When the fan of a robot vacuum cleaner stops, dust must not fall back out of the container's inlet. When it runs, at up to 4,000 Pa, the way must be clear. We want a non-return closure that swings 50° open at 200 Pa or less.

The inlet is in the container's upright front wall, and the closure lies on the inside. Measured down from the wall's rim, the opening runs from 16 to 31.5 mm and is 60 mm wide. A rib on the container's cover presses against the top 3 mm of the wall, in a lane 67 mm wide, and slopes away from it over the next 1 mm; its gap will be set to your part. A pocket in the floor rises to 36.4 mm below the rim. Hair, grit and damp dust pass through. One per machine, 50,000 machines a year.

A hinge with a pin would collect hair, so the closure is a leaf of rubber that bends. It is cut flat from EPDM sheet, which stands damp dust.

The leaf is 66 mm wide and 34.5 mm long. It overlaps the opening by 3 mm at the sides and below, and stays 1.9 mm above the pocket. Its top edge is glued to the wall, and the cover's rib then clamps the upper 3 mm. Below the clamp it swings freely.

Thickness decides how it opens. At 100 Pa the opening's 930 mm² gives 0.09 N, about 21 mm below the clamp. With rubber of about 3 MPa, a 0.8 mm leaf then bends well past 50°. A 2 mm leaf would be nearly 16 times as stiff and open by only about 9°. The actual opening pressure is still to be tested.

CAD program (build123d, mm):

```python
"""Inlet flap. It hangs over the inlet, and keeps the dust in; 100 Pa lifts it.

It is drawn in its place in the robot: x is forward, z is up from the floor, and the wall's rim is DUST_RIM, at z = 56.
"""

from math import radians, tan
from build123d import *

ADD = Mode.ADD
DRAFT = 0.7
LEAN = tan(radians(DRAFT))
BIN_FRONT = -48
BIN_WALL = 1.8
BIN_RIM = 60
DUST_RIM = 56
INLET_FLAP = (66, 34.5, 0.8)


def rect(x0, x1, y0, y1, r=0):
    with BuildSketch() as s:
        with Locations(((x0 + x1) / 2, (y0 + y1) / 2)):
            Rectangle(abs(x1 - x0), abs(y1 - y0))
        if r:
            fillet(s.vertices(), r)
    return s.sketch


def straight(sketch, z0, z1, mode=ADD, on=Plane.XY):
    """Extrudes a sketch from z0 to z1."""
    return extrude(on.offset(z0) * sketch, amount=abs(z1 - z0), dir=on.z_dir * (1 if z1 > z0 else -1), mode=mode)


def inlet_flap_plane():
    """The inner face of the container's front wall, from its rim downward."""
    return Plane((BIN_FRONT - BIN_WALL - (BIN_RIM - DUST_RIM) * LEAN, 0, DUST_RIM), x_dir=(0, -1, 0), z_dir=(-1, 0, LEAN))


width, length, thickness = INLET_FLAP
with BuildPart() as p:
    straight(rect(-width / 2, width / 2, -length, 0, 1), 0, thickness, on=inlet_flap_plane())

result = p.part
```
